Behind and above the dish tub of a serving robot, a visible lining must hide structure and leads and keep splashes out; 3,000 are made yearly. Heights are from the floor, plan positions from the robot's axis, y forward: it hangs from four spigots at (±110, −18) and (±35, −112), z = 746, fixed from above by 3.5 mm screws, and its foot stands inside a 20 mm upstand above a floor at z = 276 without resting on it.

A tub with lid, about 330 mm across and centred at y = 7, slides in from the front; a rear shell meets it round a 182 × 282 mm window centred at z = 559 and with 1.5 mm tongues at x = ±170, and a front cover meets its ceiling at y = 0. Below z = 379 the lip round the tub's front meets its sides, also at y = 0; against splashes, a strip on the lip laps 4 mm behind that joint, up to z = 365. Two 9 mm drain tubes come through its wall and end at (±100, −116, 310); it carries only its own weight and knocks from the tub.

The tub needs a smooth, wipeable back with a ceiling, so I mould both as one 3 mm shell in white PC-ABS. The wall follows a circle of 162.5 mm radius at the foot, which leaves the tub room at the rear.

The foot ends 1.5 mm above the floor. The liner therefore hangs from its four bosses alone, and tolerances in height can't push it up. Water running down the wall falls inside the upstand.

The tool opens fore and aft. The ceiling slopes 1.3 degrees along that pull for release. The four bosses and their pilot holes stand upright, across the pull, so a slide above the ceiling forms them and draws upward. A collar round the window takes the rear shell's edge, and a pair of fins in each pillar forms a groove for its tongue, so the long joints stay in line without screws. A lip overlaps the front cover's ceiling edge. Holes that widen from 9.8 to 10 mm through the wall pass the drain tubes. The sprue stub is on the back, below the window, where it is hidden.

CAD program (CadQuery, mm):

```python
"""Liner."""

import math
import cadquery as cq

WALL = 3  # large shells
BACK_WALL = 3.25  # the rear shell, whose melt has the longest way
GAP = 0.25  # each cover stands this far back from a seam
LAP, LAP_T, LAP_PLAY = 4, 1.5, 0.3  # a tongue behind a seam: its reach, its thickness and its play
FAR = 300  # beyond the body's radius
BODY = [(205, -40), (209, 100), (210, 190), (210, 250), (206.5, 320), (200, 385), (195, 440), (193, 520), (192.5, 590), (194, 636), (200, 669), (208.5, 701), (213.5, 735), (210.5, 757), (201, 779), (188, 800)]
BELT_Z = 273
HEAD_Z = BODY[-2][1]  # the seam at the top of the head
PILLAR_Y = -58  # front edge of the pillars
GROOVE_X, GROOVE_Z, GROOVE_L = 170, 540, 160  # tongue and groove inside each pillar
LIP_Z, LIP_SLOPE = 379, 17.5  # the lip's height at the side seam, and its fall to the front
CEILING_Z, CEILING_SLOPE = 723.5, 1.3
MOUTH_R = (75, 85)  # lower and upper corner of the tub's opening
ROLL_OUT, ROLL_IN = 10, 7  # radii of its rolled edges
WELL_R, WELL_FLAT, WELL_CORNER, WELL_DRAFT = 162.5, 158, 60, 0.6
WELL_Z = BELT_Z + WALL
LINER_FLOAT = 1.5
STUB_Z, STUB_D = 400, 4  # what is left of the sprue behind the well
WINDOW_W = 182
WINDOW_H = 282
WINDOW_R = 62
WINDOW_Z = 559
MIDDLE_Z = 766
UPRIGHT_R = 179
TUBE = (9, 6)
OUTLET = (100, -116, 310)
TAB_DRAFT = 0.55
PILOT_D = 2.8
BOSS_D = 7


def slope(degrees):
    return math.tan(math.radians(degrees))


def both(*places):
    """Places on the right, and their twins on the left."""
    return [(side * x, y) for side in (-1, 1) for x, y in places]


LINER_BOSSES, SPIGOT_L = both((110, -18), (35, -112)), 20  # plan of the bosses; their spigots reach this far below MIDDLE_Z, the top of the frame that holds them
DOWN = (0, 0, -1)
AHEAD = (0, 1, 0)
ASTERN = (0, -1, 0)


def rod(at, way, d, length, draft):
    """A round bar from a point along a direction; it widens on its way."""
    return cq.Solid.makeCone(d / 2, d / 2 + length * slope(draft), length, cq.Vector(at), cq.Vector(way))


def sideways(outline, half=FAR):
    """An outline in y and z, extruded to both sides."""
    return cq.Workplane("YZ", origin=(-half, 0, 0)).polyline(outline).close().extrude(2 * half)


def rounded(at, width, height, radius, length, taper):
    """A rounded rectangle that stands across the robot, extruded ahead."""
    outline = cq.Sketch().rect(height, width).vertices().fillet(radius)
    return cq.Workplane("ZX", origin=at).placeSketch(outline).extrude(length, taper=taper)


def touching(*tools):
    """A filter for edges whose middle lies on each of the tools."""

    def test(edge):
        middle = cq.Vertex.makeVertex(*edge.positionAt(0.5).toTuple())
        return all(middle.distance(tool.val()) < 0.01 for tool in tools)

    return test


def barrel(inset=0):
    """The body's figure of revolution."""
    line = cq.Edge.makeSpline([cq.Vector(r, z, 0) for r, z in BODY])
    side = []
    for k in range(41):
        p, t = line.positionAt(k / 40), line.tangentAt(k / 40)
        side.append((p.x - t.y * inset, p.y + t.x * inset))
    return (
        cq.Workplane("XZ")
        .moveTo(0, side[0][1])
        .lineTo(*side[0])
        .spline(side[1:], includeCurrent=True)
        .lineTo(0, side[-1][1])
        .close()
        .revolve(360, (0, 0, 0), (0, 1, 0))
    )


def lip_z(y, inset=0):
    return LIP_Z - y * slope(LIP_SLOPE) - inset / math.cos(math.radians(LIP_SLOPE))


def ceiling(inset=0):
    """The underside of the head within the pillars; it hangs a little below the rolled edge."""
    return cq.Plane(origin=(0, 0, CEILING_Z - 1 + inset), xDir=(1, 0, 0), normal=(0, -slope(CEILING_SLOPE), 1))


def ceiling_z(y, inset=0):
    return ceiling(inset).origin.z + y * slope(CEILING_SLOPE)


def mouth(inset=0):
    """The opening for the tub, as seen from the side."""
    y = PILLAR_Y - inset
    lower = [(v, lip_z(v, inset)) for v in (FAR, y)]
    upper = [(v, CEILING_Z + inset + v * slope(CEILING_SLOPE)) for v in (y, FAR)]
    return (
        sideways(lower + upper)
        .edges("|X").edges("<Y").edges("<Z").fillet(MOUTH_R[0] + inset)
        .edges("|X").edges("<Y").edges(">Z").fillet(MOUTH_R[1] + inset)
    )


def flatted(z, radius, flat, corner):
    """A circle with a flat toward the front: the plan of the tub and of its well."""
    x = math.sqrt((radius - corner) ** 2 - (flat - corner) ** 2)  # centre of the rounded corner
    k = radius / (radius - corner)
    end_x, end_y = k * x, k * (flat - corner)
    return (
        cq.Workplane(origin=(0, 0, z))
        .moveTo(-x, flat)
        .lineTo(x, flat)
        .tangentArcPoint((end_x, end_y), relative=False)
        .threePointArc((0, -radius), (-end_x, end_y))
        .tangentArcPoint((-x, flat), relative=False)
        .close()
        .val()
    )


def well(inset=0):
    plans = []
    for z in (WELL_Z - inset, HEAD_Z + 40):
        out = inset + (z - WELL_Z) * slope(WELL_DRAFT)
        plans.append(flatted(z, WELL_R + out, WELL_FLAT + out, WELL_CORNER + out))
    return cq.Workplane(obj=cq.Solid.makeLoft(plans, True))


def torso(inset=0):
    """The white body: two pillars, the lip and the head, with rolled edges."""
    opening, hollow = mouth(inset), well(inset)
    part = barrel(inset).cut(opening)
    part = part.edges("not %LINE").filter(touching(opening)).fillet(ROLL_OUT - inset)
    part = part.cut(hollow)
    part = part.edges().filter(touching(opening, hollow)).fillet(ROLL_IN - inset)
    return part.union(cq.Workplane(ceiling(inset)).circle(WELL_R + 16 - inset).extrude(70))


def window(inset=0):
    """The rear window; it narrows inward for draft."""
    grow = inset + 2
    return rounded((0, -230, WINDOW_Z), WINDOW_W + 2 * grow, WINDOW_H + 2 * grow, WINDOW_R + grow, 115 + inset, 1.5)


def fin(x, y, z, size, length, draft=TAB_DRAFT):
    """A standing rib along the mould's pull: its tip of that size lies at y, and it grows over its length ahead."""
    return rounded((x, y, z), *size, 0.3, length, -draft)


def screw_boss(at, way, length, depth):
    """A boss for a 3.5 thread-forming screw, from its face back to the wall, and its cored pilot hole."""
    way = cq.Vector(way)
    return rod(at, way, BOSS_D, length, 1), rod(cq.Vector(at) + way * depth, way * -1, PILOT_D - 0.2, depth + 0.5, 0.5)


def liner_zone():
    """What the liner takes of the body: the rolled edges and all within the pillars."""
    bottom = WELL_Z + LINER_FLOAT
    inside = cq.Workplane(origin=(0, 0, bottom)).circle(UPRIGHT_R).extrude(CEILING_Z + 12 - bottom)
    return mouth(ROLL_OUT - GAP).union(inside)


def make_liner():
    """It hangs on four screws; its foot stands within the floor's upstand, and the rear shell enters its collar and its grooves."""
    top, bore = MIDDLE_Z - SPIGOT_L, BACK_WALL + 2 * LAP_PLAY
    bosses, pilots = zip(*(screw_boss((x, y, top), DOWN, top - ceiling_z(y, WALL / 2), top - ceiling_z(y, WALL)) for x, y in LINER_BOSSES))
    # round the wall of the rear window
    grow = bore + LAP_T
    collar = (
        rounded((0, -WELL_R - 20, WINDOW_Z), WINDOW_W + 2 * grow, WINDOW_H + 2 * grow, WINDOW_R + grow, 60, -TAB_DRAFT)
        .intersect(well(WALL + LAP))
        .cut(well(WALL / 2))
        .cut(window(bore))
    )
    lap = [(-5, -1), (-GAP, -1), (-GAP, LAP_PLAY), (LAP, LAP_PLAY), (LAP, LAP_PLAY + LAP_T), (-2, LAP_PLAY + LAP_T)]  # over the edge of the front cover
    tongue = sideways([(y, ceiling_z(y, WALL) + rise) for y, rise in lap], half=WELL_R - 5)
    rear = cq.Workplane().box(2 * FAR, FAR - GAP, 5 * FAR, centered=False).translate((-FAR, -FAR, -FAR))
    liner = torso().intersect(rear).intersect(liner_zone()).cut(torso(WALL)).cut(window())
    for side in (-1, 1):
        for k in (-1, 1):
            liner = liner.union(fin(side * GROOVE_X + k * (LAP_T + LAP_PLAY), PILLAR_Y - ROLL_OUT, GROOVE_Z, (1, GROOVE_L), ROLL_OUT - 1.5, 2))
    stub = -collar.val().BoundingBox().ymin
    liner = liner.union(collar).union(tongue)
    for bar in (*bosses, rod((0, -stub, STUB_Z), AHEAD, STUB_D, stub - WELL_R - WALL, 1)):
        liner = liner.union(cq.Workplane(obj=bar))
    outlets = [rod((side * OUTLET[0], *OUTLET[1:]), ASTERN, TUBE[0] + 0.4, 25, 1) for side in (-1, 1)]  # for the drain tubes
    for hole in (*pilots, *outlets):
        liner = liner.cut(cq.Workplane(obj=hole))
    return liner


result = make_liner()
```
